At the front of a drone's frame we need an upright wall that carries the nose covers and a 110 g radar. Give positions as x from the centre line and z above the floor.

Behind it, four frame brackets have M4 threads at x = ±45, z = 558.5 and 595.5. In front:
- the radar's M4 threads at x = ±22, z = 578, with its lead between them;
- nose ears, M4 screws from the front at x = ±95, z = 548 and 592;
- cheek covers, M4 screws from the front at x = ±112, z = 516, and bosses for 2.9 mm screws from behind at x = ±120, z = 590.

A camera lead passes near the middle at z = 525. The covers leave a half width of 125 mm at z = 498 and 145 mm above 530; the upper frame plate starts at z = 614.5. Once the covers are on, nobody can hold a nut behind. 1,000 a year.

Everything fastens in one plane and the loads are light, so a flat 1.5 mm sheet of 6061-T6 will do, laser cut and anodised.

Six screws come from the front with no access behind. Their holes get M4 clinch nuts, pressed in before assembly, and are drilled in a jig because the nuts need a true hole. The bracket and radar screws pass through 4.5 mm holes into threads that already exist. Two 3.4 mm holes serve the cheek bosses.

The sheet is up to 272 mm wide and stops 3 mm under the upper plate. A 14 mm hole lets the radar's lead through. A window 184 x 36 mm at z = 526 passes the camera lead and saves weight, as do four smaller windows and two slots. They leave strips that run between the fixing points.

The model, in CadQuery:

```python
"""Bulkhead."""

import cadquery as cq

SIDES = (1, -1)
PLATE, LOWER_BOTTOM, FRAME_GAP = 1.5, 538, 75
LOWER_TOP = LOWER_BOTTOM + PLATE
UPPER_BOTTOM = LOWER_TOP + FRAME_GAP
BRACKET_HOLE = 19
BULKHEAD_T, BULKHEAD_BRACKET_X = 1.5, 45
NOSE_EAR_X, NOSE_EAR_Z = 95, (548, 592)
CHEEK_WELL = (112, 516)
CHEEK_BOSS = (120, 590)
CLINCH_HOLE = 5.4  # self-clinching nuts


def both_halves(half):
    return [*half, *((-x, y) for x, y in reversed(half))]


def mirrored(spots):
    return [(s * x, y) for s in SIDES for x, y, *_ in spots]


RADAR_Z, RADAR_SCREW_X, BULKHEAD_SCREW_Z = 578, 22, (LOWER_TOP + BRACKET_HOLE, UPPER_BOTTOM - BRACKET_HOLE)


def bulkhead_outline():
    """y of this outline is the aircraft's z."""
    return cq.Workplane("XY").polyline(both_halves([(118, 498), (136, 530), (136, UPPER_BOTTOM - 3)])).close()


def bulkhead_nuts():
    return mirrored([CHEEK_WELL, *((NOSE_EAR_X, z) for z in NOSE_EAR_Z)])


def window(x, y, width, height, radius):
    """A rounded rectangular opening through the plate."""
    return (
        cq.Workplane("XY")
        .center(x, y)
        .rect(width, height)
        .extrude(BULKHEAD_T)
        .edges("|Z")
        .fillet(radius)
    )


plate = bulkhead_outline().extrude(BULKHEAD_T).edges("|Z").fillet(4)

plate = plate.cut(window(0, 526, 184, 36, 8))
for x, y in mirrored([(70, 580), (116, 556)]):
    plate = plate.cut(window(x, y, 24, 46, 8))
for x, y in [(0, 555), (0, 600)]:
    plate = plate.cut(window(x, y, 62, 12, 5))

result = (
    plate.faces(">Z")
    .workplane(origin=(0, 0, 0))
    .pushPoints(mirrored([(BULKHEAD_BRACKET_X, z) for z in BULKHEAD_SCREW_Z] + [(RADAR_SCREW_X, RADAR_Z)]))
    .hole(2 * 2.25)
    .pushPoints(mirrored([CHEEK_BOSS]))
    .hole(2 * 1.7)
    .pushPoints([(0, RADAR_Z)])
    .hole(2 * 7)
    .pushPoints(bulkhead_nuts())
    .hole(CLINCH_HOLE)
)
```
